Two skids keep a water-jet head at the right distance from the concrete while it is dragged along a wall.

- Each is welded to a flat back plate, on two spots 280 mm apart, in line with the direction of travel.
- The nozzles stand 259 mm above that plate. They must stay 35 mm from the wall.
- One skid alone may be pressed on with 2.5 kN. Friction on rough concrete is taken as half of that, along the travel, either way.
- Edges and steps in the wall must not catch it.
- A hood wall stands 45 mm beside the skid's middle line, with bolt heads that reach out 18 mm.
- It wears, and the workshop replaces it with simple means. Ten a year.

The skid must ride over steps in both directions and be easy to renew. A round bar bent into a U does this: 20 mm S355, two bends, no machining.

Height follows from the nozzles: 259 + 35 = 294 mm from the plate to the outside of the bar. The bends have a radius of 60 mm at the bar's middle, so each end meets a step like a sledge's runner, and 160 mm of straight bar remain to slide on.

Friction of 1.25 kN pushes along the skid, 625 N on each leg. Taken as a plain cantilever of 284 mm, a leg bends to 625 x 284 / 785 = 226 MPa, below S355's yield. The cross-bar ties the legs together and lowers that. The bar's flank stays 17 mm from the bolt heads.

CAD program (CadQuery, mm):

```python
"""Wall skid. Rides on the wall and sets the nozzles' gap."""

import cadquery as cq

WEB_T = 6
SHROUD_X = 900
WALL_X = 1200
SKID_BAR = 20
SKID_W = 280
SKID_BEND = 60


def hoop(width, height, radius):
    return (
        cq.Workplane("XZ")
        .moveTo(-width / 2, 0)
        .lineTo(-width / 2, height - radius)
        .tangentArcPoint((-width / 2 + radius, height), relative=False)
        .lineTo(width / 2 - radius, height)
        .tangentArcPoint((width / 2, height - radius), relative=False)
        .lineTo(width / 2, 0)
    )


def skid_line():
    return hoop(SKID_W, WALL_X - SHROUD_X - WEB_T - SKID_BAR / 2, SKID_BEND)


path = skid_line()
d = SKID_BAR

bar = cq.Workplane("XY", origin=(-SKID_W / 2, 0, 0)).circle(d / 2).sweep(path)

result = bar
```
